Background: a slim motor housing drives a landing leg through a screw spindle that comes out of its front. This part closes the front and takes the spindle's forward thrust. Measure from its front face.

Requirements:
- a bronze spindle bush has a 4.02 mm spigot, to be held from 0 to 1 mm, with its shoulder at 1 mm
- a 10 mm disc spring rests on its rim at 1 mm; a 10 mm thrust bearing follows up to 5.7 mm, and a second runs from 6.5 to 10.5 mm, where the motor tube's own 10.1 mm bore guides its rear washer; all need guiding
- the motor tube is 14 mm across and butts on this part at 14.8 mm; its M12 × 0.5 male thread reaches in to 9 mm
- forward thrust is 390 N at one end of travel, 650 N at worst
- the folded leg passes 7.15 mm from the axis
- it must unscrew for repairs
- 1,000 a year

Thrust, bush, bearings and thread share one axis, so this is a turned part, with all its inner seats cut in one chucking. 6061 is strong enough and light.

The outside is 14 mm, to match the tube and stay clear of the leg. A short cone to 12.6 mm takes the front edge back from the strut.

The floor can be as thin as 1 mm because the spring presses on its rim, right beside the wall. At 650 N the shear there is 650 / (π × 10.1 × 1) = 20 MPa. Past 420 N the spring lies flat, and the other 230 N can press as far in as the bearing's ball circle, 7.5 mm across and 1.3 mm from the wall. That bends the floor with at most 6 × 230 × 1.3 / (π × 10.1 × 1²) = 57 MPa, against a yield of about 275 MPa for 6061-T6. The bush is pressed into a 4 mm H7 hole in that floor.

A 10.1 mm bore guides the spring and the first bearing, with 1.95 mm of wall; the second bearing's rear washer sits in the tube's bore. Behind it the M12 × 0.5 thread leaves 1 mm. The bore's shoulder lies at 8.8 mm, 0.2 mm short of the tube's end, so the two parts close on their outer faces and the length between the bearings' seats is fixed.

CAD program (OpenSCAD, mm):

```openscad
// Nose.

$fn = 96;

LEAD_IN = 0.3;
HOUSING_D = 14;
NOSE_LENGTH = 14.8;
SEAM = 0.1;
NOSE_CONE_LENGTH = 1.8;
NOSE_TIP_D = 12.6;
NOSE_FLOOR = 1;
NOSE_HOLE = 4; // H7, for the bush
HOUSING_BORE = 10.1; // guides the disc spring and the first thrust bearing
JOINT_D = 12;
NOSE_JOINT = 5.8;
JOINT_ROOM = 0.2;
SHOULDER_Z = NOSE_LENGTH - NOSE_JOINT - JOINT_ROOM;

module nose() {
    rotate_extrude()
        polygon([
            // outside, from the tip up
            [NOSE_HOLE / 2, 0],
            [NOSE_TIP_D / 2, 0],
            [HOUSING_D / 2, NOSE_CONE_LENGTH],
            [HOUSING_D / 2, NOSE_LENGTH - SEAM],
            [HOUSING_D / 2 - SEAM, NOSE_LENGTH],
            // joint
            [JOINT_D / 2, NOSE_LENGTH],
            [JOINT_D / 2, SHOULDER_Z],
            // housing bore
            [HOUSING_BORE / 2 + LEAD_IN, SHOULDER_Z],
            [HOUSING_BORE / 2, SHOULDER_Z - LEAD_IN],
            [HOUSING_BORE / 2, NOSE_FLOOR],
            // nose hole
            [NOSE_HOLE / 2 + SEAM, NOSE_FLOOR],
            [NOSE_HOLE / 2, NOSE_FLOOR - SEAM]
        ]);
}

nose();
```
